This is the left leg and sole of a two-legged clockwork walker that weighs up to 1.8 N and must balance on one foot. From the floor and the middle plane (x = 0): it hangs on a 2.5 mm crank pin that circles at 2 mm round an axis 45.5 mm up, and is guided by a fixed 2.5 mm pin 75.5 mm up. Both pins hold it between x = 10.1 and 10.95 mm. The centre of mass is at x = 0, 60 mm up, and tables may lean 2°. The opposite leg, this one's mirror image, moves half a turn later; its upright begins at x = −10.3 mm, and the 4.5 mm winding arbor passes through it, 60 mm up. On this side the arbor ends at x = 8.8 mm. A shoe has four 2.8 mm tabs at x = 10.8 and 33 mm, y = ±10.8 mm; a cover has two 3.6 mm tabs, 27 mm up, at y = ±7.6 mm. The body's opening, 34 mm up, spans x = 9.5 to 24.4 and y = ±15.3 mm. With the feet held, the crank pushes with 4.2 N. 30,000 a year.

The foot must support a weight that lies 10 mm inside the leg. I make sole and upright one stamping of 0.5 mm DC01, bent at the sole's inner edge and zinc plated.

Two prongs carry the sole across to x = −6.2 mm. The 2° lean needs 60 × tan 2° = 2.1 mm. With all the weight on their tips, the prongs see 1.8 × 16.2/0.42 = 69 MPa at the root, which mild steel bears.

The crank hole is 44 mm above the sole. The guide slot, 30 mm higher, allows 2.5 mm each way for 2 mm of travel. Both have 0.12 mm of play. Flanges up to 66 mm stiffen the upright past the crank hole and along a window of 10.4 × 13.4 mm. Openings at their bends take the cover's tabs.

With the foot held at its middle, the bend at the sole sees 4.2 × 11.5/0.625 = 77 MPa. The seats for the shoe's tabs are slit and stepped up by 0.35 mm, so the folded tabs stay off the floor.

The model, in build123d:

```python
"""Left leg."""

from math import atan2, cos, degrees, radians, sin, tan
from typing import NamedTuple
from build123d import *

TIN = 0.25  # gauge of the cover and shoe
FOLD_R = 0.2  # inside radius of a folded tin tab


class Tab(NamedTuple):
    """A tab: its stem goes through a slot, and its round-tipped leaf is folded over by the angle."""
    width: float
    stem: float
    leaf: float
    angle: float = 90
    t: float = TIN
    r: float = FOLD_R

    @property
    def length(self):
        return self.stem + radians(self.angle) * (self.r + self.t / 2) + self.leaf

    @property
    def tip_r(self):
        return min(self.width / 2 - 0.1, self.leaf - 0.3)


ARBOR_Z = 60
SLOT_PLAY = 0.25  # a side, round a tab
LEG_T, LEG_X, LEG_HALF, LEG_BEND_R, FLANGE_X = 0.5, 10.3, 7.5, 0.3, 13.2
FLANGE_FROM, FLANGE_TO = 1.6, 66  # the flanges stiffen the leg past its crank hole and window
COVER_WINDOW = (0.25, 0.25)  # the windows for the cover's tabs pass the flange's bend by so much
COVER_TAB_Z = 27
COVER_TAB = Tab(3.6, LEG_T + LEG_BEND_R - FOLD_R, 3)
SOLE_HALF, SOLE_X, PRONG_X, NOTCH_IN, NOTCH_OUT = 24.5, (10, 34.2), -6.2, 11.4, 32.4
PRONGS = [(-17.6, -12.95), (12.95, 18.4)]
PAD_W, PAD_L, PAD_H, PAD_ANGLE, PAD_SLIT = 3.2, 6.6, 0.35, 25, 0.55  # the tabs' seats are slit and joggled, not embossed
SHOE_TAB_Y = 10.8
MODULE = 0.5
MAIN_TEETH = 48
PINION_TEETH = 10
THROW = 2
GUIDE_RISE = 30
PIN_D = 2.5
PLAY = 0.12
ARBOR = Vector(0, ARBOR_Z)
CRANK = ARBOR - Vector(0, MODULE * (MAIN_TEETH + PINION_TEETH) / 2)
SWING = degrees(atan2(THROW, GUIDE_RISE))
LEG_L = (CRANK.Y - SOLE_HALF * sin(radians(SWING))) / cos(radians(SWING))  # sole to crank pin
HEAD_TOP, WINDOW_W, WINDOW_L, WINDOW_RISE = LEG_L + GUIDE_RISE + 7, 10.4, 13.4, 15.7  # the window is there for the opposite leg, this one's mirror image, which is threaded over the arbor


def rounded(corners):
    """A flat outline through (x, y, corner radius)."""
    points, rounds = [Vector(c[:2]) for c in corners], []
    for k, corner in enumerate(corners):
        at = points[k]
        a, b = (points[k - 1] - at).normalized(), (points[(k + 1) % len(points)] - at).normalized()
        half = radians(a.get_angle(b)) / 2
        r = corner[2] if len(corner) > 2 else 0
        rounds.append((at + a * (r / tan(half)), at + (a + b).normalized() * (r / sin(half) - r) if r else None, at + b * (r / tan(half))))
    with BuildSketch() as sketch:
        with BuildLine():
            for (_, _, last), (start, middle, end) in zip(rounds[-1:] + rounds, rounds):
                if (start - last).length > 1e-4:
                    Line(last, start)
                if middle is not None:
                    ThreePointArc(start, middle, end)
        make_face()
    return sketch.sketch


def joggle_sizes(t, r, angle, rise):
    """The straight of its ramp, and its whole run."""
    ramp = (rise - (2 * r + t) * (1 - cos(radians(angle)))) / sin(radians(angle))
    return ramp, (2 * r + t) * sin(radians(angle)) + ramp * cos(radians(angle))


def joggle(t, r, angle, rise, length):
    """From the side: a sheet that leaves the origin along +x, steps up, and ends so far on."""
    run = joggle_sizes(t, r, angle, rise)[1]
    short, long = (radius * tan(radians(angle / 2)) for radius in (r, r + t))
    return rounded([(0, 0), (long, 0, r + t), (run - short, rise, r), (length, rise), (length, rise + t), (run - long, rise + t, r + t), (short, t, r), (0, t)])


PAD = (LEG_T, LEG_BEND_R, PAD_ANGLE, PAD_H)
PADS = [(x - way * PAD_L, y, way) for x, way in ((NOTCH_IN, -1), (NOTCH_OUT, 1)) for y in (-SHOE_TAB_Y, SHOE_TAB_Y)]  # root, and its way along x


def sole():
    """The left sole from above, with its two prongs, and without the seats for the shoe's tabs."""
    (a, b), (c, d) = PRONGS
    inner, outer, root, heel = *SOLE_X, LEG_X + LEG_T + LEG_BEND_R, SOLE_HALF
    with BuildSketch() as outline:
        add(rounded([(root, -LEG_HALF), (NOTCH_IN, -LEG_HALF), (NOTCH_IN, b), (PRONG_X, b, 2.2), (PRONG_X, a, 2.2), (inner, a, 1), (inner + 0.8, -heel, 6), (outer, -heel, 7.5),
                     (outer, heel, 2.6), (inner, heel, 2.6), (inner, d, 1), (PRONG_X, d, 2.4), (PRONG_X, c, 2.4), (NOTCH_IN, c), (NOTCH_IN, LEG_HALF), (root, LEG_HALF)]))
        for x, y, way in PADS:
            reach = PAD_L + 2 * (way > 0)
            with Locations((x + way * reach / 2, y)):
                Rectangle(reach, PAD_W + 2 * PAD_SLIT, mode=Mode.SUBTRACT)
            with Locations([(x, y + side * (PAD_W + PAD_SLIT) / 2) for side in (-1, 1)]):
                SlotOverall(3 * PAD_SLIT, PAD_SLIT, mode=Mode.SUBTRACT)
    return outline.sketch


def leg_web():
    """The upright plate, across and up: crank hole, window and guide slot."""
    foot = LEG_T + LEG_BEND_R
    with BuildSketch() as web:
        add(rounded([(-LEG_HALF, foot), (LEG_HALF, foot), (LEG_HALF, HEAD_TOP - 13, 5), (4, HEAD_TOP, 3), (-4, HEAD_TOP, 3), (-LEG_HALF, HEAD_TOP - 13, 5)]))
        with Locations((0, LEG_L)):
            Circle((PIN_D + PLAY) / 2, mode=Mode.SUBTRACT)
        with Locations((0, LEG_L + WINDOW_RISE)):
            RectangleRounded(WINDOW_W, WINDOW_L, 3.5, mode=Mode.SUBTRACT)
        with Locations((0, LEG_L + GUIDE_RISE)):
            SlotCenterToCenter(2 * THROW + 1, PIN_D + PLAY, rotation=90, mode=Mode.SUBTRACT)
    return web.sketch


side = 1

with BuildPart() as plate:
    extrude(sole(), amount=LEG_T, dir=(0, 0, 1))
    with BuildSketch(*(Plane((x, y, 0), x_dir=(way, 0, 0), z_dir=(0, -way, 0)) for x, y, way in PADS)):
        add(joggle(*PAD, PAD_L))
    extrude(amount=PAD_W / 2, both=True)
    foot = LEG_T + LEG_BEND_R
    with BuildSketch(Plane.YZ.offset(LEG_X + foot)):
        Rectangle(2 * LEG_HALF, LEG_T, align=(Align.CENTER, Align.MIN))
    revolve(axis=Axis((LEG_X + foot, 0, foot), (0, 1, 0)), revolution_arc=90)
    with BuildSketch(Plane.YZ.offset(LEG_X)):
        add(leg_web())
    extrude(amount=LEG_T, dir=(1, 0, 0))
    with BuildSketch(Plane.XY.offset(FLANGE_FROM)):
        add(rounded([(LEG_X, LEG_HALF), (LEG_X, LEG_HALF + foot, foot), (FLANGE_X, LEG_HALF + foot), (FLANGE_X, LEG_HALF + LEG_BEND_R),
                     (LEG_X + LEG_T, LEG_HALF + LEG_BEND_R, LEG_BEND_R), (LEG_X + LEG_T, LEG_HALF)]))
        mirror(about=Plane.XZ)
    extrude(amount=FLANGE_TO - FLANGE_FROM, dir=(0, 0, 1))
    with Locations([(LEG_X, way * (LEG_HALF - COVER_WINDOW[0] + 1), COVER_TAB_Z) for way in (1, -1)]):
        Box(2 * (foot + COVER_WINDOW[1]), 2, COVER_TAB.width + 2 * SLOT_PLAY, mode=Mode.SUBTRACT)
    if side < 0:
        mirror(about=Plane.YZ, mode=Mode.REPLACE)

result = plate.part
```
